Two of these beams hang a vacuum gripper's suction chamber 64 mm under a 610 mm long bridge plate, so 800 are made yearly. Chamber, fittings and a row of cartons of up to 70 kg come to 92 kg, and with 1 g of upward acceleration each beam carries 0.9 kN. From the middle of its length, M8 x 30 screws come down through the 12.7 mm bridge at ±180 and ±252 mm, and an 8 mm dowel at 216 mm locates the beam. The chamber has M8 threads at ±144 and ±280 mm; M8 x 80 screws reach them from above, through 20 mm holes in the bridge. The bridge's edge lies 20 mm outside the beam's centreline. Keep the weight down, since the robot lifts it every time.

Stress hardly matters: an I-section of this height has some 16,000 mm³ of section modulus even at its screw holes, and 0.9 kN on these spans makes a few MPa. The screws shape the beam.

It is 64 mm high, 40 mm wide, flush with the bridge's edge, and 610 mm long like the bridge. The web is 16 mm thick, because the long screws run down inside it in 9 mm holes and need 3.5 mm of metal on each side. The flanges, 9 mm at their edges and 12 at the web, give the bridge and chamber a broad seat.

800 pieces use some 490 m of section a year, enough for a simple extrusion die. Each beam is sawn to length and drilled in a jig. The upper M8 threads are 21 mm deep, for screws that enter by 17. The dowel hole is reamed 12 mm deep. The sawn ends are chamfered by 0.5 mm.

CAD program (CadQuery, mm):

```python
"""Gripper rail."""

import cadquery as cq

EDGE_BREAK = 0.5
PITCH = {3: 0.5, 4: 0.7, 5: 0.8, 6: 1, 8: 1.25, 10: 1.5, 12: 1.75, 16: 2, 24: 3}
CLEAR = {3: 3.4, 4: 4.5, 5: 5.5, 6: 6.6, 8: 9, 10: 11, 12: 13.5, 16: 17.5, 24: 25}
RAIL = (610, 40, 64)
RAIL_SCREWS = (-280, -144, 144, 280)
HANGER_SCREWS, RAIL_DOWEL, RAIL_DOWEL_X = (-252, -180, 180, 252), 8, 216  # they hang the chamber with its rails under the bridge


def drilled(body, points, d):
    return body.copyWorkplane(TOP).pushPoints(points).hole(d)


def blind(body, points, d, depth, drill, drill_depth):
    """Flat-bottomed bores over drilled holes with a conical tip."""
    core = drill / 2
    body = body.copyWorkplane(TOP).pushPoints(points).hole(d, depth)
    tool = (
        cq.Workplane("XZ", origin=(0, 0, RAIL[2]))
        .polyline([(0, 1), (core, 1), (core, -drill_depth), (0, -drill_depth - 0.6 * core)])
        .close()
        .revolve(360, (0, 0), (0, 1))
    )
    for x, y in points:
        body = body.cut(tool.translate((x, y, 0)))
    return body


def tapped(body, points, d, depth):
    """Tapped holes."""
    pitch = PITCH[d]
    return blind(body, points, d, depth, round(d - pitch + 0.01, 1), depth + 3 * pitch)


def reamed(body, points, d, depth):
    return blind(body, points, d, depth, d - (0.2 if d < 13 else 0.5), depth)


TOP = cq.Workplane("XY", origin=(0, 0, RAIL[2]))
RAIL_HALF = [(RAIL[1] / 2, 0), (RAIL[1] / 2, 9), (8, 12), (8, RAIL[2] - 12), (RAIL[1] / 2, RAIL[2] - 9), (RAIL[1] / 2, RAIL[2])]
RAIL_SECTION = RAIL_HALF + [(-y, z) for y, z in RAIL_HALF[::-1]]

rail = (
    cq.Workplane("YZ")
    .polyline(RAIL_SECTION)
    .close()
    .extrude(RAIL[0] / 2, both=True)
    .faces("<X or >X")
    .edges()
    .chamfer(EDGE_BREAK)
)
rail = drilled(rail, [(x, 0) for x in RAIL_SCREWS], CLEAR[8])  # Rail screws
rail = tapped(rail, [(x, 0) for x in HANGER_SCREWS], 8, 21)  # Hanger screws
rail = reamed(rail, [(RAIL_DOWEL_X, 0)], RAIL_DOWEL, 12)  # Rail dowel

result = rail
```
